Inside a plain 21 mm bore, 104 mm long, sit two linear ball bushings, each 30 mm long and 21 mm outside. A circlip near each mouth keeps them from leaving; its inner face, with end play, lies 2.6 mm from the mouth. The part wanted here keeps the bushings from wandering inward, while a 12 mm shaft slides through it without touching. It feels only the bushings' drag, a few newtons, and is shut in for life. Make 300 a year.

What is left between the bushings sets the length: 104 − 2 x (30 + 2.6) = 38.8 mm. The 0.1 mm of play at each circlip is already in that sum. Those 0.2 mm in all are too few for an untoleranced housing, which may be 0.3 mm short with each circlip 0.1 mm too deep: 0.5 mm lost. So face the ring to 38.8 −0.3/−0.5 mm, never longer than 38.5 mm: then the stack need not be forced. In the longest housing the bushings can shift 1.2 mm in all, which does not hurt their guiding.

A plain ring does the job. I make it 20 mm outside, which drops into the 21 mm bore by hand, and 16 mm inside, which clears the shaft by 2 mm when centred, and still by 1.5 mm where the loose ring lies against the bore. The 2 mm wall is far stronger than a few newtons need, but it is easy to hold while facing.

It is turned from 6061 tube: faced to length and chamfered 0.4 mm outside, so it slides past the circlip grooves without catching. Tumbling removes loose burrs that could reach the balls. Hidden in a dry bore, it needs no coating.

CAD program (build123d, mm):

```python
"""Reach spacer. Keeps the two bushings of a reach rod apart, against their circlips"""

from build123d import *

LEAD_IN = 0.4
CIRCLIP = {15: (15.7, 1, 1.5), 21: (22, 1, 1.5), 32: (33.7, 1.2, 2.6)}  # DIN 472, by bore: groove, thickness, land
END_PLAY = 0.1
REACH_BUSHING = (12, 21, 30)
HOUSING_L = 104


def clip_depth(bushing):
    """From the mouth of a bushing's bore to the inner side of its circlip's groove."""
    _, thick, land = CIRCLIP[bushing[1]]
    return land + thick + END_PLAY


def ring(bore, outside, length, edge=0):
    with BuildPart() as part:
        with BuildSketch():
            Circle(outside / 2)
            Circle(bore / 2, mode=Mode.SUBTRACT)
        extrude(amount=length)
        if edge:
            chamfer(part.edges().filter_by(GeomType.CIRCLE).group_by(SortBy.RADIUS)[-1], edge)
    return part.part


_, outside, length = REACH_BUSHING

result = ring(outside - 5, outside - 1, HOUSING_L - 2 * (length + clip_depth(REACH_BUSHING)), edge=LEAD_IN)
```
